This rail carries one long edge of a transport robot's load deck, outdoors in spray; each robot has one left and one right, so 200 are needed a year. Measured from the front face of the front crossbar, it rests on four 30 x 30 mm steel posts centred at 73, 705, 821 and 956 mm, meets 30 mm crossbars on its inboard side at 15 and 956, and is closed by 3 mm plates whose outer faces lie at 0 and 971. The deck's seat is 30 mm above the post tops and its M5 screws come down at 196, 451 and 706, a side panel's M5 screw enters the outboard face at 881, halfway up, and the whole 785 N payload may land on one rail anywhere between the posts.

The 30 mm between post tops and deck seat, and the 30 mm posts, point to 30 x 30 square tube, which welds flush to all of them. I saw it from S235 with a 3 mm wall, 965 mm long, so that a 3 mm plate at each end comes level with the crossbars.

The longest gap between posts is 632 mm. With 785 N at the screw hole at 451, the moment is 785 x 378 x 254 / 632 = 119 N m. The tube keeps about 2.0 cm³ of section modulus beside that hole, so it sees about 60 MPa of its 235.

A 3 mm wall holds too few turns of an M5 thread, so every screw gets a countersunk rivet nut, which lies flush. The side panel's hole is made in both side walls. One drilled rail then serves left and right, and the nut in the outboard hole takes the panel's screw. Left open, the inboard hole would let spray in, and some 8 mm of water could stand in the rail below it. I close that hole with a second M5 rivet nut and an M5 x 12 screw, both set in sealant.

The part in CadQuery (millimetres):

```python
"""Deck rail, drawn deck side up (z). x runs to the rear along the tube's centre line; x = 0 is 381 behind the front crossbar's front face."""

import cadquery as cq

BRACKET = 3
TUBE, TUBE_WALL, TUBE_R = 30, 3, 4
RIVET_NUT = {5: (7, 10, 12, 7), 6: (9, 12, 15, 9), 8: (11, 14, 17, 10)}  # hole, countersunk head, length as set, thread
DECK_RAIL_ENDS = (-381, 590)
DECK_SCREW_X = [-185 + 255 * i for i in range(3)]
FLANK_SCREW_X = 500


def nut_seats(body, d, workplane, points):
    """Countersunk holes for rivet nuts, through one wall."""
    hole, head = RIVET_NUT[d][:2]
    return body.copyWorkplane(workplane).pushPoints(points).cskHole(hole, head, 90, depth=TUBE_WALL)


def rounded_bar(size, radius, start, end):
    return (
        cq.Workplane("YZ")
        .workplane(offset=start)
        .rect(size, size)
        .extrude(end - start)
        .edges("|X")
        .fillet(radius)
    )


def frame_tube(start, end):
    bore = rounded_bar(TUBE - 2 * TUBE_WALL, TUBE_R - TUBE_WALL, start, end)
    return rounded_bar(TUBE, TUBE_R, start, end).cut(bore)


rail = frame_tube(DECK_RAIL_ENDS[0] + BRACKET, DECK_RAIL_ENDS[1] - BRACKET)
rail = nut_seats(rail, 5, cq.Workplane("XY", origin=(0, 0, TUBE / 2)), [(x, 0) for x in DECK_SCREW_X])

# the inboard one is shut with a screw; nut and screw are set in sealant
for plane, side in (("XZ", -1), ("ZX", 1)):
    flank = cq.Workplane(plane, origin=(FLANK_SCREW_X, side * TUBE / 2, 0))
    rail = nut_seats(rail, 5, flank, [(0, 0)])

result = rail
```
